This arm carries a rotor motor on a folding drone and serves as its front right landing leg.

Datum: pivot axis, arm's underside z = 0, y toward the motor, +x toward the body when folded. All in mm.
- Journal 6.0 across, top at z 7.3; plate below at z –0.1, ear above at z 7.45, its 7.2 boss on the journal at z 7.3, recess radius 8.35.
- Swing 115° outward. A radial stop wall starts 8.35 out, 243° round from the folded arm in the opening direction. Folded, the arm's side rests on a wall at x 4, y 7.3 to 14.
- Motor at y 41.5: face z 4.5, two M1.6 threads at y 35.5 and 47.5. A light cup, 1.1 thick and 9.1 in radius, lies under it, its 10.2 rim at z 7.9. A light board 16 x 5.4 x 0.8 lies below.
- Cover: top z 7.2, boss at (0, 22) down to z 2.5; its wedge, 3.1 wide, passes down at y 4.3 to 7.0.
- Three 1.0 wires and a 0.6 ribbon, motor to pivot.
- Ground at z –28.5; 45 N upward in a drop.
- 100,000 a year.

The drop governs: 45 N on a leg 41.5 mm from the pivot. PC-ABS is tougher than plain ABS and moulds in a two-plate tool.

The arm is a channel open upward, so the wires are laid in from above. It is 11 mm wide and 7.2 mm high with a 1.4 mm floor. Its walls are 1.4 mm near the motor and 2.3 mm from 10 mm off the pivot inward. There the stress is 45 x 31.5/48 = 30 MPa, against a yield of about 55. The leg's sideways offset adds twist, and the knuckle's inner corners may yield locally, so a drop test must settle it.

The hub has a 6.2 mm bore and two webs to the knuckle's wall. A step of 9.6 mm radius meets the stop wall at 115°. A slot in the floor guides the cover's wedge.

The leg is hollow with 1.2 mm walls and opens into the pod, so the core that forms the channel also forms it. The motor's screws enter from below, their heads sunk 2.3 mm.

The model, in build123d:

```python
"""Front right arm. It is drawn as the left one, with +x away from the body, and mirrored at the end."""

import functools
import math
from build123d import *

WALL = 1.2
DRAFT = 1.0
CLEAR_D = 2.1
WELL_D = 3.8  # counterbore for a screw head
WELL_BOSS_D = 6.0
FRONT_ARM = (37, -53.5, 28.5, 41.5, 6.5)  # the pivot's x and y and the underside's height in the drone; pivot to motor; splay when folded
ARM_H, ARM_FLOOR, BEAM_X = 7.2, 1.4, (-4, 7)
BEAM_WALLS = [(10, 2.3), (30, 1.4)]  # distance from the pivot, and the walls' thickness there: they grow with the moment of a landing
KNUCKLE_FLOOR, KNUCKLE_WEBS, WEB_T, WEB_H = 2.0, (215, 270), 1.2, 6  # webs tie the hub to the knuckle's wall
KNUCKLE_R = 8.2
STOP_R, STOP_BEARING = 9.6, 128  # the step that stops the open arm; bearings run from the folded arm outward
JOURNAL_D, JOURNAL_PLAY, HUB_D = 6.0, 0.2, 8.4
DETENT_Y = (5.2, 7.0)
DETENT_W = 3.1
DETENT_SWING, DETENT_PLAY, DETENT_GUIDE_H = 0.9, 0.1, 3.2  # the wedge swings toward the hub as it lifts; its guide in the arm
COVER_SCREW = (0, 22)
COVER_SEAT = 1.1
POD_R, POD_H = 10.5, 7.8
LEG_TOP, LEG_FOOT = (0.2, 9.5, 4.3), (2.4, 9.0, 3.3)  # x from, x to, half length
MOTOR_Z = 4.5  # mounting face, over the arm's underside
MOTOR_SCREW_R = 6
MOTOR_SCREW_D = 1.6
MOTOR_SCREW_SEAT = 2.3
RING_T = 1.1


def outline(*corners):
    """A face on XY through corners (x, y) or (x, y, radius)."""
    edges, joints = [], []
    for before, corner, after in zip(corners[-1:] + corners[:-1], corners, corners[1:] + corners[:1]):
        p = Vector(*corner[:2])
        if len(corner) < 3 or not corner[2]:
            joints.append((p, p))
            continue
        a, b = (Vector(*before[:2]) - p).normalized(), (Vector(*after[:2]) - p).normalized()
        half = math.radians(a.get_angle(b)) / 2
        run = corner[2] / math.tan(half)
        middle = p + (a + b).normalized() * corner[2] * (1 / math.sin(half) - 1)
        joints.append((p + a * run, p + b * run))
        edges.append(Edge.make_three_point_arc(p + a * run, middle, p + b * run))
    edges += [Edge.make_line(u[1], v[0]) for u, v in zip(joints, joints[1:] + joints[:1])]
    return upward(Face(Wire(edges)))


def upward(face):
    """The face with its outline running anticlockwise, so that it is drawn toward +z."""
    return face if face.normal_at().Z > 0 else Face(Wire([e.reversed(reconstruct=True) for e in reversed(face.outer_wire().order_edges())]))


def rectangle(x0, x1, y0, y1, r=0):
    return outline((x0, y0, r), (x1, y0, r), (x1, y1, r), (x0, y1, r))


def prism(face, z0, z1, draft=0.0):
    """The face, lying at z0, drawn to z1; it narrows on the way by the draft."""
    way = Vector(0, 0, abs(z1 - z0))
    solid = Solid.extrude_taper(face, way, draft) if draft else Solid.extrude(face, way)
    return (solid if z1 > z0 else solid.mirror(Plane.XY)).translate((0, 0, z0))


def block(x0, x1, y0, y1, z0, z1, draft=0.0, r=0):
    return prism(rectangle(x0, x1, y0, y1, r), z0, z1, draft)


def peg(x, y, d, z0, z1, draft=0.0):
    """A round boss or hole that is d across at z0 and narrows toward z1."""
    at = Plane((x, y, z0), x_dir=(1, 0, 0), z_dir=(0, 0, math.copysign(1, z1 - z0)))
    height = abs(z1 - z0)
    return Solid.make_cone(d / 2, d / 2 - height * slope(draft), height, at) if draft else Solid.make_cylinder(d / 2, height, at)


def turned(*profile):
    """A body of revolution about Z from its (radius, z) profile."""
    return Solid.revolve(Face(Wire.make_polygon([(r, 0, z) for r, z in profile])), 360, Axis.Z)


def slope(degrees):
    return math.tan(math.radians(degrees))


def polar(r, bearing):
    """A point at a bearing from +y toward +x."""
    return r * math.sin(math.radians(bearing)), r * math.cos(math.radians(bearing))


def solids_of(found):
    return Part(Compound([s for part in (found if isinstance(found, list) else [found]) for s in part.solids()]).wrapped)


def common(a, b):
    return solids_of(a.intersect(b))


def channel_plan(length, inset=0.0):
    """Between the beam's walls."""
    stations = [(0, BEAM_WALLS[0][1]), *BEAM_WALLS, (length, BEAM_WALLS[-1][1])]
    return outline(*[(BEAM_X[1] - wall - inset, y) for y, wall in stations], *[(BEAM_X[0] + wall + inset, y) for y, wall in reversed(stations)])


def leg(length, drop, inset=0.0):
    """The landing leg under a front pod."""
    ends = [rectangle(a + inset, b - inset, length - half + inset, length + half - inset, 1.6 - inset).outer_wire().translate((0, 0, z))
            for (a, b, half), z in ((LEG_FOOT, inset - drop), (LEG_TOP, 0.5 + inset))]
    return Solid.make_loft(ends, ruled=True)


def arm_room(length):
    """Knuckle, channel and motor pod, open upward."""
    return [peg(0, 0, 2 * (KNUCKLE_R - WALL), POD_H, ARM_FLOOR, DRAFT), prism(channel_plan(length), POD_H, ARM_FLOOR, 0.5),
            peg(0, length, 2 * (POD_R - WALL), POD_H, ARM_FLOOR, DRAFT)]


def arm_bores(length):
    """What the underside's steel forms: the journal's bore and the wells of three screws."""
    return [peg(0, 0, JOURNAL_D + JOURNAL_PLAY, 0, ARM_H, 0.5), peg(*COVER_SCREW, WELL_D, 0, ARM_FLOOR), *[peg(0, length + s * MOTOR_SCREW_R, WELL_D, 0, MOTOR_SCREW_SEAT) for s in (1, -1)]]


@functools.cache
def arm_body(arm):
    length = arm[3]
    with BuildPart() as body:
        for y, r in ((0, KNUCKLE_R), (length, POD_R)):
            add(turned((0, 0), (r - 0.5, 0), (r - ARM_H * slope(DRAFT), 0.4), (r, ARM_H), (0, ARM_H)).rotate(Axis.Z, 90 if y == 0 else -90).translate((0, y, 0)))
        add(peg(0, 0, 2 * POD_R, ARM_H, POD_H).rotate(Axis.Z, -90).translate((0, length, 0)))
        add(block(*BEAM_X, 0, length, ARM_H, 0, DRAFT))
        add(common(peg(0, 0, 2 * STOP_R, ARM_H, 0, DRAFT), prism(outline((0, 0), polar(12, STOP_BEARING), (16, 0), polar(12, 40)), 0, ARM_H)))
        if arm is FRONT_ARM:
            add(leg(length, arm[2]))
            add(leg(length, arm[2], WALL), mode=Mode.SUBTRACT)
        add(arm_room(length), mode=Mode.SUBTRACT)
        # the hub with its thick floor and webs, the detent's guide, and the screw bosses
        add([peg(0, 0, HUB_D, ARM_H, ARM_FLOOR, -0.5), peg(0, 0, 2 * KNUCKLE_R - WALL, ARM_FLOOR, KNUCKLE_FLOOR)])
        add([block(-WEB_T / 2, WEB_T / 2, HUB_D / 2 - 0.5, KNUCKLE_R - WALL / 2, ARM_FLOOR, WEB_H, 0.5).rotate(Axis.Z, -bearing) for bearing in KNUCKLE_WEBS])
        add(block(BEAM_X[0] + 0.2, BEAM_X[0] + BEAM_WALLS[0][1] - 0.1, 1, BEAM_WALLS[0][0], ARM_FLOOR, ARM_H, 0.5))
        slot = DETENT_W / 2 + DETENT_PLAY
        add(block(BEAM_X[0] + 1, slot + 0.9, 3, DETENT_Y[1] + 2, ARM_FLOOR, DETENT_GUIDE_H))
        add([peg(*COVER_SCREW, WELL_BOSS_D - 0.2, ARM_FLOOR, ARM_FLOOR + COVER_SEAT), *[peg(0, length + s * MOTOR_SCREW_R, WELL_BOSS_D - 0.2, ARM_FLOOR, MOTOR_Z - RING_T) for s in (1, -1)]])
        add(block(-1.2, 1.2, length + MOTOR_SCREW_R + 2, length + POD_R - 1, ARM_FLOOR, MOTOR_Z - RING_T))
        add(arm_bores(length), mode=Mode.SUBTRACT)
        add(turned((0, 0), (JOURNAL_D / 2 + 0.5, 0), (JOURNAL_D / 2, 0.5), (0, 0.5)), mode=Mode.SUBTRACT)
        with BuildSketch():
            with Locations(COVER_SCREW):
                Circle(CLEAR_D / 2)
            with Locations(*[(0, length + s * MOTOR_SCREW_R) for s in (1, -1)]):
                Circle(MOTOR_SCREW_D / 2 + 0.2)
            add(rectangle(-slot, slot, DETENT_Y[0] - DETENT_SWING, DETENT_Y[1] + 2 * DETENT_PLAY, 0.2))
        extrude(amount=ARM_H, mode=Mode.SUBTRACT)
    return body.part


part = arm_body(FRONT_ARM)

with BuildPart() as other_hand:
    add(part.mirror(Plane.YZ))

result = other_hand.part
```
